- Inside a robot joint, wires leave a slowly turning cable tube just above an encoder. This part keeps them off the encoder, steadies the tube's end and anchors the wires.
- Datum: joint axis, and the top of four M3 standoffs on a 95 mm circle at 45°, 135°, 225° and 315°. More standoffs screw in from above.
- Tube: 15 mm outside, 13 mm inside, ends at height 2.5 mm, turns at up to 30 rpm.
- Its ball bearing: 15 × 21 × 4 mm, height −1.5 to 2.5.
- Encoder hub below: 34 mm across, top at −2. It carries the encoder ring, 42 mm across, height −8.5 to −7.
- Plugs on the board below rise to height 6, at radius 42 mm, at 253° and 291°. The motor plug stands at radius 29 mm, at 180°.
- Brake solenoid on the same board: 11 mm (radial) × 12 mm, centred at radius 36 mm, at 22°. It rises to height 10, and its release button to 13.2.
- Two wire bundles, 5 mm thick, need a tie each: one leaving the tube, one arriving from the 0° side.
- Dry, beside live electronics. 18,000 a year.

The part needs a bearing cup, a wire mouth and two tie points, and it sits among live plugs. A bent metal plate would need extra pieces and insulation. One moulding in PBT-GF30 does it all, and the glass fibre keeps the cup stable.

A 43 mm disc, 2 mm thick, covers the encoder. Four arms 7.6 mm wide run to the standoffs and leave the plugs and the solenoid free between them. The bearing seat is bored after moulding, 0.04 mm under the bearing's 21 mm, for a light press.

Above the bearing a lid stands 0.5 mm clear of the turning tube. Its 8 mm mouth is narrower than the tube's bore and rounded inside, so the wires stay off the tube's edge. Beside the mouth rises a post with a 3.4 mm neck and a wider head, so a tie can't walk off. The second tie goes round a headed tab, 3 mm wide, that points toward the arriving bundle.

The part in CadQuery (millimetres):

```python
"""Large guard plate."""

import math
import cadquery as cq


EDGE = 0.3
DRAFT = 2
CLEARANCE = {2: 2.2, 3: 3.4, 4: 4.5, 6: 6.6, 8: 8.5}


class LARGE:
    posts, post_r, post_start = 4, 47.5, 45  # standoffs and cap screws
    steady_r, mouth_r = 10.5, 4
    disc_r = 21


GUARD, GUARD_ARM, GUARD_CUP, STEADY_W, STEADY_GAP, STEADY_FIT = 2, 7.6, 3, 4, 0.5, 0.02


class TIE_POST:
    thick, wide, neck, foot, waist, head = 2, 6, 3.4, 1, 3, 1.5


class TIE_TAB:
    inset, long, wide, head = 8, 11, 3, (5.5, 2)


def tan(degrees):
    return math.tan(math.radians(degrees))


def tie_tab(s):
    """Stands out sideways from the last arm of the guard plate, toward the 0° side, where the second bundle arrives."""
    x = s.post_r - TIE_TAB.inset
    stem = cq.Workplane().center(x, TIE_TAB.long / 2).rect(TIE_TAB.wide, TIE_TAB.long).extrude(GUARD)
    head = cq.Workplane().center(x, TIE_TAB.long).rect(*TIE_TAB.head).extrude(GUARD).edges("|Z").fillet(0.8)
    return stem.union(head).rotate((0, 0, 0), (0, 0, 1), -s.post_start)


def tie_post_face(s, height):
    """The side of the tie post on which the wires lie, with its draft."""
    x, z = s.mouth_r + 0.1, GUARD_CUP + GUARD
    return [(x, z), (x + height * tan(DRAFT), z + height)]


s = LARGE

seat, cup_r, shoulder, lid = s.steady_r - STEADY_FIT, s.steady_r + GUARD - 0.2, GUARD_CUP - STEADY_GAP, GUARD_CUP + GUARD

plate = cq.Workplane().circle(s.disc_r + 0.5).extrude(GUARD)
for k in range(s.posts):
    arm = cq.Workplane().center(s.post_r / 2, 0).slot2D(s.post_r + GUARD_ARM, GUARD_ARM).extrude(GUARD)
    plate = plate.union(arm.rotate((0, 0, 0), (0, 0, 1), s.post_start + 360 * k / s.posts))
plate = (
    plate.edges("|Z")
    .filter(lambda e: math.hypot(e.Center().x, e.Center().y) < s.disc_r + 1 and abs(e.Center().y) > 0.1)
    .fillet(1.5)
    .union(tie_tab(s))
    .cut(cq.Workplane().circle(s.steady_r + 1).extrude(GUARD))
    .cut(cq.Workplane().polarArray(s.post_r, s.post_start, 360, s.posts).circle(CLEARANCE[3] / 2).extrude(GUARD))
)

cup = (
    cq.Workplane("XZ")
    .polyline([(s.mouth_r, lid), (s.mouth_r, GUARD_CUP), (seat - 0.8, GUARD_CUP), (seat - 0.8, shoulder), (seat, shoulder),
               (seat, shoulder - STEADY_W), (cup_r - 0.1, shoulder - STEADY_W), (cup_r, 0), (cup_r - 0.2, lid)])
    .close()
    .revolve(360, (0, 0, 0), (0, 1, 0))
    .edges(cq.selectors.RadiusNthSelector(0)).edges("<Z").fillet(0.8)
    .faces("<Z").edges(cq.selectors.RadiusNthSelector(0)).chamfer(EDGE)
    .faces(">Z").edges(cq.selectors.RadiusNthSelector(-1)).fillet(1)
)

# tie post: the tie lies in its waist, and can't walk off
post_h = TIE_POST.foot + TIE_POST.waist + TIE_POST.head
post_back = s.mouth_r + TIE_POST.thick + 0.2
waist = (
    cq.Workplane("YZ")
    .pushPoints([(side * TIE_POST.wide / 2, lid + TIE_POST.foot + TIE_POST.waist / 2) for side in (-1, 1)])
    .rect(TIE_POST.wide - TIE_POST.neck, TIE_POST.waist)
    .extrude(post_back + 1)
    .edges("|X").fillet(EDGE)
)
tie_post = (
    cq.Workplane("XZ")
    .polyline(tie_post_face(s, post_h) + [(post_back, lid + post_h), (post_back, lid)])
    .close()
    .extrude(TIE_POST.wide / 2, both=True)
    .cut(waist)
)

result = plate.union(cup).union(tie_post)
```
